A waist belt holds up a prosthetic leg, and this is the end that goes through its buckle. Datum: the cut end of the belt, which is 38 mm wide and 2 mm thick.

The buckle is a bought roller buckle for 25 mm straps; its prong is 2.2 mm thick. Behind it a keeper, with a gap 29 mm wide and 2.9 mm high, takes the free end. On its way the piece curves round the body at about 70 mm radius through nearly 90 degrees, and the first position for the prong lies about 80 mm from the datum. The wearer needs some 35 mm of adjustment for clothes and enough free end to grip.

The pull is about 100 N, three times the leg's weight in swing. It is worn against clothing, with sweat, and buckled every day. 300 a year.

Leather bends round the body, takes holes without fraying and is sewn in the same room as the belt. This piece is cut flat from 2.5 mm leather, thin enough for the keeper.

The strap is 21 mm wide, so it runs freely through buckle and keeper, and its end tapers over 9 mm to find its way in. At the belt it widens to a patch that laps 64 mm over the webbing. A sewn rectangle with a diagonal, 4 mm inside the lap's edges, spreads the pull over the belt's width. The patch narrows to the strap over the 15 mm beyond the belt's end.

Three 3.5 mm holes take the prong. They are about 17 mm apart, which gives 35 mm of adjustment. Past the last one 110 mm remains to pull on and tuck away. At a hole, 17.5 × 2.5 mm of leather carries 100 N at 2.3 MPa.

The model, in FreeCAD:

```python
"""Tongue. Its origin is 15 mm beyond the belt's cut end, level with the face of the webbing that the leather covers; x runs on toward the point."""

import FreeCAD as App
import Part
from FreeCAD import Vector
from math import atan2, cos, degrees, dist, radians, sin

BELT_W = 38
LEATHER = 2.5
TONGUE_W, TONGUE_PATCH_W, TONGUE_LAP, TONGUE_NECK, TONGUE_POINT = 21, 42, 64, 15, 9
TONGUE_PATH, TONGUE_HOLE, TONGUE_HOLES = [(12, 87, 70), (86,)], 3.5, (45, 59, 73)  # degrees round its curve
STITCH_IN = 4
STITCH_W = 0.6
STITCH_DEPTH = 0.3
TONGUE_STITCH = [(-TONGUE_NECK - TONGUE_LAP / 2 + k * (TONGUE_LAP / 2 - STITCH_IN - 1), k * (BELT_W / 2 - STITCH_IN - 1)) for k in (-1, 1)]


def folded(angle, run=0):
    """The plane of the strap's underside at an angle round its curve, and a straight run on from there."""
    start, _, radius = TONGUE_PATH[0]
    r, c, s = radius + LEATHER, cos(radians(angle)), sin(radians(angle))
    origin = Vector(start + r * s + run * c, 0, r - r * c + run * s)
    return App.Placement(origin, App.Rotation(Vector(0, 1, 0), -angle))


def prism(points):
    """A piece of leather lying on the XY plane, cut to an outline."""
    outline = [Vector(x, y, 0) for x, y in points]
    return Part.Face(Part.makePolygon(outline + outline[:1])).extrude(Vector(0, 0, LEATHER))


def strap():
    angle, run = TONGUE_PATH[0][1], TONGUE_PATH[1][0]

    def at(angle, z, run=0):
        return folded(angle, run).multVec(Vector(0, 0, z))

    profile = Part.Wire([
        Part.makeLine(Vector(0, 0, 0), at(0, 0)),
        Part.Arc(at(0, 0), at(angle / 2, 0), at(angle, 0)).toShape(),
        Part.makeLine(at(angle, 0), at(angle, 0, run)),
        Part.makeLine(at(angle, 0, run), at(angle, LEATHER, run)),
        Part.makeLine(at(angle, LEATHER, run), at(angle, LEATHER)),
        Part.Arc(at(angle, LEATHER), at(angle / 2, LEATHER), at(0, LEATHER)).toShape(),
        Part.makeLine(at(0, LEATHER), Vector(0, 0, LEATHER)),
        Part.makeLine(Vector(0, 0, LEATHER), Vector(0, 0, 0)),
    ])
    profile.translate(Vector(0, -TONGUE_W / 2, 0))
    return Part.Face(profile).extrude(Vector(0, TONGUE_W, 0))


def stitching():
    """The sunk seam inside the lap, with its diagonal."""
    (x0, y0), (x1, y1) = TONGUE_STITCH
    centre = Vector(-TONGUE_NECK - TONGUE_LAP / 2, 0, LEATHER - STITCH_DEPTH)
    length, width = TONGUE_LAP - 2 * STITCH_IN, BELT_W - 2 * STITCH_IN

    def block(length, width):
        return Part.makeBox(length, width, 1, centre - Vector(length / 2, width / 2, 0))

    seam = block(length + STITCH_W, width + STITCH_W).cut(block(length - STITCH_W, width - STITCH_W))
    diagonal = block(dist((x0, y0), (x1, y1)), STITCH_W)
    diagonal.rotate(centre, Vector(0, 0, 1), degrees(atan2(y1 - y0, x1 - x0)))
    return seam.fuse(diagonal)


def tongue_patch():
    w, n = TONGUE_PATCH_W / 2, TONGUE_W / 2
    patch = prism([(0, n), (-TONGUE_NECK, w - 2), (-TONGUE_NECK - TONGUE_LAP, w), (-TONGUE_NECK - TONGUE_LAP, -w), (-TONGUE_NECK, 2 - w), (0, -n)])
    corners = [e for e in patch.Edges if e.BoundBox.ZLength > LEATHER / 2 and e.CenterOfMass.x < -1]
    return patch.makeFillet(4, corners)


def tongue_point():
    point = prism([(0, -TONGUE_W / 2), (TONGUE_POINT, -3), (TONGUE_POINT, 3), (0, TONGUE_W / 2)])
    point.Placement = folded(TONGUE_PATH[0][1], TONGUE_PATH[1][0])
    return point


part = strap().multiFuse([tongue_patch(), tongue_point()]).removeSplitter()
for angle in TONGUE_HOLES:
    plane = folded(angle)
    base = plane.multVec(Vector(0, 0, -2 * LEATHER))
    normal = plane.Rotation.multVec(Vector(0, 0, 1))
    part = part.cut(Part.makeCylinder(TONGUE_HOLE / 2, 4 * LEATHER, base, normal))

result = part.cut(stitching())
Part.show(result)
```
